This screw fastens an air cylinder's end cap to its barrel. The customer also mounts the cylinder by the same screw, so it must accept an M8 bolt from outside, or let an M6 bolt pass right through.

- Cap: pocket 16.6 mm across and 9 mm deep; below it a 12.5 mm hole through 5.5 mm of aluminium. Nothing may stand out of the pocket.
- Barrel: M12 x 1.25 thread, 18 mm deep, starting where the cap ends.
- Driven with a 10 mm hexagon key, to 15 N m.
- Load: 0.63 kN steady from air at 10 bar, and up to 2.5 kN when the piston hits its stop.
- Indoor machines, -20 to 80 °C.
- 160,000 a year.

At 160,000 a year I cold head it hollow in 23MnB4, roll the outer thread, tap the inner one, harden to class 8.8 and zinc plate.

The head is 16 mm across and 8.7 mm high, so it sits 0.3 mm below the cap's face. The shank is 21 mm long: 5.5 mm passes the cap and 15.5 mm enters the barrel, short of the thread's end.

The socket comes first, 5.5 mm deep, and the M8 thread starts at its floor and runs for 12 mm. The rest of the core is 6.8 mm, which passes the M6 bolt. Twelve points let the key engage every 30 degrees.

The weakest ring lies between the M12 root, 10.47 mm, and the M8 thread: π/4 × (10.47² − 8²) = 36 mm². Tightening pulls about 15/(0.2 × 0.012) = 6.3 kN, or 175 MPa. That preload is also well above the 2.5 kN impact, so the cap stays shut.

CAD program (build123d, mm):

```python
"""Collar screw. Hollow screw. The head bears on z = 0 and the shank points to -z."""

from build123d import *

EDGE = 0.3
HEAD_D = 16
HEAD_H = 8.7
HEAD_EDGE = 0.5
SOCKET_AF = 10  # twelve points, for an ISO 2936 hexagon key
SOCKET_PLAY = 0.1
SOCKET_DEPTH = 5.5
SOCKET_SINK_D, SOCKET_SINK_ANGLE = 12.7, 120
SCREW_D = 12
SCREW_L = 21
SCREW_POINT = 0.8
MOUNT_D = 8
MOUNT_CORE = 6.8  # passes an M6 bolt through the whole cylinder
MOUNT_THREAD_L = 12
ON_BASE = (Align.CENTER, Align.CENTER, Align.MIN)


def socket_profile():
    with BuildSketch() as socket:
        for turn in (0, 30):
            RegularPolygon((SOCKET_AF + SOCKET_PLAY) / 2, 6, major_radius=False, rotation=turn)
    return socket.sketch


with BuildPart() as screw:
    Cylinder(HEAD_D / 2, HEAD_H, align=ON_BASE)
    chamfer(screw.edges().filter_by(GeomType.CIRCLE), HEAD_EDGE)
    with Locations((0, 0, -SCREW_L)):
        Cylinder(SCREW_D / 2, SCREW_L, align=ON_BASE)
    chamfer(screw.edges().sort_by(Axis.Z)[0], SCREW_POINT)
    extrude(Plane.XY.offset(HEAD_H) * socket_profile(), -SOCKET_DEPTH, mode=Mode.SUBTRACT)
    with Locations((0, 0, HEAD_H)):
        CounterSinkHole(MOUNT_CORE / 2, SOCKET_SINK_D / 2, counter_sink_angle=SOCKET_SINK_ANGLE)
    with Locations((0, 0, HEAD_H - SOCKET_DEPTH)):
        CounterSinkHole(MOUNT_D / 2, MOUNT_D / 2 + EDGE, MOUNT_THREAD_L, 90)

result = screw.part
```
